Please design the small gear that passes the drive from a servo's first wheel to its second. Heights are from the servo's base.

It turns on a fixed, hardened Ø1.5 mm stud, on whose collar it rests at 21.6 mm. The cover is above at 25.6 mm and needs 0.1 mm of clearance.

It carries the first wheel, 1.0 mm thick, between 22.7 and 23.7 mm. That wheel is fitted from below before assembly, and its hole will be made to match your part. The second wheel, which it drives, has 32 teeth, module 0.3, 20°, shift −0.5, a face from 24.0 to 25.1 mm, and an axis 7.47 mm away.

Screw heads reach 21.35 mm close beside the stud. Torque is 0.051 N·m at stall, both ways; speed is up to 7,350 rpm in grease. 1,500 a year.

Twice 7.47 mm over module 0.3 is about 50 teeth, less the wheel's 32: this pinion has 18. A shift of +0.4 brings the distance right. It is 3.9 mm long, from the collar to 0.1 mm under the cover.

The teeth are hobbed over the whole length. The lower 2.1 mm are then ground down to Ø5.5. That makes a toothed stub for the first wheel, with the full teeth as its shoulder at 23.7 mm. So the wheel is driven by shape, centred by a ground diameter, and set in height. The stub's end is chamfered by 0.15 mm to start the press, and it passes 0.25 mm above the screw heads.

The bore is Ø1.52, which gives 0.02 mm of play on the stud. It is sized before hardening, since it is too small to grind.

The tooth force is 0.051 / 2.7 mm = 19 N, a light load. Case-hardened 16MnCr5 is chosen for wear at 7,350 rpm.

The model, in build123d:

```python
"""Pinion 1, drawn upright from its underside: z = 0 here is 21.6 mm above the servo's base."""

from collections import namedtuple
from math import acos, cos, degrees, pi, radians, sin, tan
from build123d import *

Z_DECK = 15.0
Z_LEDGE, Z_MOTOR, Z_BRIDGE = 19.4, 19.7, 21.4
LEAD_IN, EDGE = 0.3, 0.15
PRESSURE_ANGLE, BACKLASH, SHIM = 20, 0.008, 0.1  # each gear's share of the backlash; with the pins' play, under 0.5 degrees at the output
FAST_BACKLASH, SLOW_BACKLASH = 0.03, 0.02  # the pressed-on wheels take more, for their run-out; least near the output
Gear = namedtuple("Gear", "module teeth shift low high topping backlash", defaults=[0, BACKLASH])
STUD_EDGE = 0.1
STUD_ROOT = {2: 0.25}  # radius where the thin axle meets its collar; the gear's bore is countersunk as deep, to clear it
Z_STUD_COLLAR = Z_BRIDGE + 0.2
CAN_ROOM = 0.2  # wheel 4 runs over the rim of the motor's can
WHEELS = {1: Gear(0.3, 31, -0.3, 22.7, 23.7, 0, FAST_BACKLASH), 2: Gear(0.3, 32, -0.5, 24.0, 25.1, 0.1, FAST_BACKLASH),
          3: Gear(0.3, 29, 0.45, 21.8, 22.8, 0.1, FAST_BACKLASH), 4: Gear(0.3, 31, 0.1, Z_MOTOR + CAN_ROOM, 21.5, 0, SLOW_BACKLASH)}
PINIONS = {1: Gear(0.3, 18, 0.4, Z_STUD_COLLAR, 25.5, 0.1), 2: Gear(0.3, 10, 0.5, Z_STUD_COLLAR, WHEELS[2].high, 0.1),
           3: Gear(0.3, 12, 0.55, Z_LEDGE + SHIM, WHEELS[3].high, 0.05), 4: Gear(0.3, 12, 0.8, Z_DECK + SHIM, WHEELS[4].high, 0.15)}
STUB_D = {1: 5.5, 2: 3.1, 3: 3.7, 4: 4.2}  # the pinion's teeth are ground down to this where they pass through the wheel
AXLE_D = {1: 1.5, 2: 1.2, 3: 1.5, 4: 2.0}
PIN_PLAY = {1: 0.02, 2: 0.02, 3: 0.02, 4: 0.02}  # in the gears' sized bores, which close a little under the pressed wheels
UP = (Align.CENTER, Align.CENTER, Align.MIN)


def polar(radius, angle, centre=(0.0, 0.0)):
    return centre[0] + radius * cos(radians(angle)), centre[1] + radius * sin(radians(angle))


def involute(angle):
    return tan(angle) - angle


def tip_radius(gear):
    return gear.module * (gear.teeth / 2 + 1 + gear.shift - gear.topping)


def root_radius(gear):
    return gear.module * (gear.teeth / 2 - 1.25 + gear.shift)


def half_tooth(gear, radius):
    """Half the angle that a tooth spans at that radius, in degrees."""
    alpha, pitch = radians(PRESSURE_ANGLE), gear.module * gear.teeth / 2
    thickness = gear.module * (pi / 2 + 2 * gear.shift * tan(alpha)) - gear.backlash
    return degrees(thickness / (2 * pitch) + involute(alpha) - involute(acos(min(1, pitch * cos(alpha) / radius))))


def teeth_outline(gear):
    """Involute teeth with rounded roots; the first tooth points along +X."""
    tip, root, step = tip_radius(gear), root_radius(gear), 360 / gear.teeth
    foot = max(gear.module * gear.teeth / 2 * cos(radians(PRESSURE_ANGLE)), root + 0.25 * gear.module)
    flank = [(r, half_tooth(gear, r)) for r in (foot, (foot + tip) / 2, tip)]
    rising, falling = [polar(r, -a) for r, a in flank], [polar(r, a) for r, a in flank[::-1]]
    with BuildSketch() as outline:
        with BuildLine(mode=Mode.PRIVATE) as tooth:
            ThreePointArc(*rising)
            ThreePointArc(rising[-1], (tip, 0), falling[0])
            ThreePointArc(*falling)
            ThreePointArc(falling[-1], polar(root, step / 2), polar(foot, step - flank[0][1]))
        add(Face(Wire([edge.rotate(Axis.Z, k * step) for k in range(gear.teeth) for edge in tooth.edges()])))
    return outline.sketch


def lead_in(points, z, way, diameter, size=LEAD_IN):
    """A 45 degree chamfer at the mouths of holes that run up (way 1) or down (-1) from z."""
    with BuildPart() as cones:
        with Locations(*[Location((x, y, z), (90 - 90 * way, 0, 0)) for x, y in points]):
            Cone(diameter / 2 + size, diameter / 2, size, align=UP)
    return cones.part


def stub_entry(number):
    """The wheel's face at which the stub goes in, and the way that it goes."""
    return (WHEELS[1].high - WHEELS[1].low, -1) if number == 1 else (0, 1)


def stub_span(number):
    """Where the pinion's teeth are ground down, from its underside: gear 1 has its wheel below the pinion."""
    pinion, wheel = PINIONS[number], WHEELS[number]
    return (0, wheel.high - pinion.low) if number == 1 else (wheel.low - pinion.low, pinion.high - pinion.low)


def stub_profile(number):
    """Radii and heights along the stub, from its shoulder to its chamfered end."""
    way, radius = stub_entry(number)[1], STUB_D[number] / 2
    shoulder, end = stub_span(number)[::way]
    return [(radius, shoulder), (radius, end - way * EDGE), (radius - EDGE, end)]


number = 1

gear, bore, stub = PINIONS[number], AXLE_D[number] + PIN_PLAY[number], stub_profile(number)
with BuildPart() as pinion:
    with BuildSketch():
        add(teeth_outline(gear))
        Circle(bore / 2, mode=Mode.SUBTRACT)
    extrude(amount=gear.high - gear.low)
    with BuildSketch(Plane.XZ):
        Polygon(*stub, (STUB_D[number], stub[-1][1]), (STUB_D[number], stub[0][1]), align=None)
    revolve(axis=Axis.Z, mode=Mode.SUBTRACT)
    add(lead_in([(0, 0)], stub[-1][1], -stub_entry(number)[1], bore, STUD_EDGE), mode=Mode.SUBTRACT)
    if number in STUD_ROOT:
        add(lead_in([(0, 0)], 0, 1, bore, STUD_ROOT[number]), mode=Mode.SUBTRACT)

result = pinion.part
```
